- Stops the nut of a small lift screw from turning, so that it travels instead.
- Datum: the screw's axis.
- Nut: 10 mm body under a 22 mm flange. Two M3 threads in the flange, 16 mm apart on the y axis; 4.5 mm of body stands below it.
- A fixed ground steel pin, 4 mm thick, runs parallel to the screw at y -20.
- Stroke 25 mm at 20 mm/s, some dozens of strokes a plate, without lubrication.
- The motor can put 0.1 N m into the nut.
- Room: 10 mm on one side of the axis, where a sensor stands.
- Needed: 1,500 a year.

All forces lie in one plane and are small: 0.1 N m at 20 mm is 5 N on the pin. A flat plate does the job, laser cut from 3 mm acetal, which slides dry on ground steel. The pin touches the slot's flat flank along a line 3 mm long. With 3,200 MPa for acetal's E / (1 - ν²) and the pin's radius of 2 mm, the peak pressure there is √(5 x 3,200 / (π x 3 x 2)) = 29 MPa, under half of acetal's yield strength of about 65 MPa.

The plate is 40 mm long with round ends and 18 mm wide, which leaves 1 mm to the sensor. A 10.3 mm hole centres it on the nut's body under the flange, and two M3 screws hold it from below. At 3 mm it is thinner than the 4.5 mm of body that it slips over.

The pin runs in a slot, 4.4 mm wide and 2 mm longer than that along the line to the screw, so pin and screw needn't be exactly 20 mm apart. Across the slot the play is 0.4 mm in all, about 1.1° of turn. On a screw of 2 mm lead that moves the nut by 0.006 mm.

CAD program (CadQuery, mm):

```python
"""Lift fork. Keeps the lift nut from turning, on a pin beside the lead screw. Origin: on the screw's axis."""

import cadquery as cq

M3_CLEAR = 3.4
SPINDLE_Y = 41
NUT_D = 10
NUT_SCREWS = 16
FORK_T = 3
FORK_W = 18
FORK_PIN_Y = 21
FORK_PIN_D = 4

pin, tail = FORK_PIN_Y - SPINDLE_Y, NUT_SCREWS / 2 + 5
fork = (
    cq.Workplane("XY")
    .center(0, (pin - 7 + tail) / 2)
    .slot2D(tail - pin + 7, FORK_W, 90)
    .extrude(FORK_T)
    .faces(">Z").workplane(origin=(0, 0, 0))
    .circle(NUT_D / 2 + 0.15)
    .cutThruAll()
    .faces(">Z").workplane(origin=(0, 0, 0))
    .slot2D(NUT_SCREWS + M3_CLEAR, M3_CLEAR, 90)
    .cutThruAll()
    .faces(">Z").workplane(origin=(0, pin, 0))
    .slot2D(2 + FORK_PIN_D + 0.4, FORK_PIN_D + 0.4, 90)
    .cutThruAll()
)

result = fork
```
